On a robot's track unit, a plastic rail holds up the track's slack upper run, and this post must carry the rail from the frame and let it be set by hand, 3 mm up or down. Take as datum an M6 knob stud in the frame's side, with a clamping face 14 mm across: the rail's top is 67 mm above it, and its two M4 threads are 59 mm above it and 18 mm apart. Frame and rail are both 16 mm thick and lie in one plane; the run shakes with up to 30 N, mud and water get everywhere, and 240 posts are needed a year.

Because frame and rail are equally thick and in line, a flat plate against their sides joins them without a bend. I cut it by laser from 4 mm 6061.

The foot is 20 mm wide with a slot for the M6 stud. The slot lets the post rise 3 mm and drop 5 mm, and the 14 mm knob face covers its 6.6 mm width. At the top the post widens to 32 mm, to take two 4.5 mm holes 18 mm apart; two screws stop the rail from tilting. It ends 1.5 mm below the rail's top, so the track touches only plastic.

The load acts in the rail's middle, 10 mm from the plate's. That bends it with 30 x 10 = 300 N mm, or about 8 MPa beside the slot, where 13.4 x 4 mm is left, so 4 mm is ample.

CAD program (FreeCAD, mm):

```python
"""Rail post. About its clamp; the slot sets the rail against the track."""

import math
import FreeCAD as App
import Part
from FreeCAD import Vector

CLEAR = {3: 3.4, 4: 4.5, 5: 5.5, 6: 6.6, 8: 9, 10: 11}
TRACK_PITCH = 30.2
BELT = 5
TOOTH = 4
GUIDE = 10
SPROCKET_TEETH = 22
SPROCKET_R = SPROCKET_TEETH * TRACK_PITCH / 2 / math.pi - BELT / 2
IDLER_R = 62.5
TIP, CORNER = (485, 0), (143, -88)
POST_AT = (232, 8)
RAIL_H = 14
RAIL_SCREWS = (-9, 9)


def spoke(r, angle, centre=(0, 0)):
    return centre[0] + r * math.cos(math.radians(angle)), centre[1] + r * math.sin(math.radians(angle))


def closed(runs):
    """A face from arcs (start, middle, end) and points (point,), joined in turn by lines."""
    edges = []
    for run, after in zip(runs, runs[1:] + runs[:1]):
        if len(run) == 3:
            edges.append(Part.Arc(*run).toShape())
        if (after[0] - run[-1]).Length > 1e-6:
            edges.append(Part.makeLine(run[-1], after[0]))
    return Part.Face(Part.Wire(edges))


def outline(*points):
    """A polygon; a third number rounds that corner."""
    at, runs = [Vector(p[0], p[1], 0) for p in points], []
    for k, p in enumerate(points):
        a, b = (at[k - 1] - at[k]).normalize(), (at[(k + 1) % len(at)] - at[k]).normalize()
        half, r = math.acos(max(-1, min(1, a.dot(b)))) / 2, p[2] if len(p) > 2 else 0
        if not r:
            runs.append((at[k],))
        else:
            middle = (a + b).normalize() * (r / math.sin(half) - r)
            runs.append((at[k] + a * (r / math.tan(half)), at[k] + middle, at[k] + b * (r / math.tan(half))))
    return closed(runs)


def normals(circles):
    """For each circle (x, y, r), anticlockwise, the outward direction of the tangent that leads on to the next."""
    return [math.degrees(math.atan2(b[1] - a[1], b[0] - a[0]) - math.acos((a[2] - b[2]) / math.dist(a[:2], b[:2]))) for a, b in zip(circles, [*circles[1:], circles[0]])]


def slot(y0, y1, r):
    """A slot along y, between end centres at y0 and y1."""
    return closed([
        (Vector(-r, y0, 0), Vector(0, y0 - r, 0), Vector(r, y0, 0)),
        (Vector(r, y1, 0), Vector(0, y1 + r, 0), Vector(-r, y1, 0)),
    ])


TRACK_PATH = [(0, 0, SPROCKET_R + BELT / 2), (*CORNER, IDLER_R + TOOTH + BELT / 2), (*TIP, IDLER_R + TOOTH + BELT / 2)]
UPPER_RUN = normals(TRACK_PATH)[2] - 90
RAIL_TOP = SPROCKET_R - GUIDE - 0.5 - Vector(*POST_AT, 0).dot(Vector(*spoke(1, UPPER_RUN + 90), 0))  # above the post's clamp

post = outline((-10, -12, 8), (10, -12, 8), (10, RAIL_TOP - 30, 10), (16, RAIL_TOP - 16, 5), (16, RAIL_TOP - 1.5, 2), (-16, RAIL_TOP - 1.5, 2), (-16, RAIL_TOP - 16, 5), (-10, RAIL_TOP - 30, 10)).extrude(Vector(0, 0, 4))
post = post.cut(slot(-3, 5, CLEAR[6] / 2).extrude(Vector(0, 0, 4)))
for x in RAIL_SCREWS:
    post = post.cut(Part.makeCylinder(CLEAR[4] / 2, 4, Vector(x, RAIL_TOP - RAIL_H / 2 - 1, 0)))

result = post
Part.show(result)
```
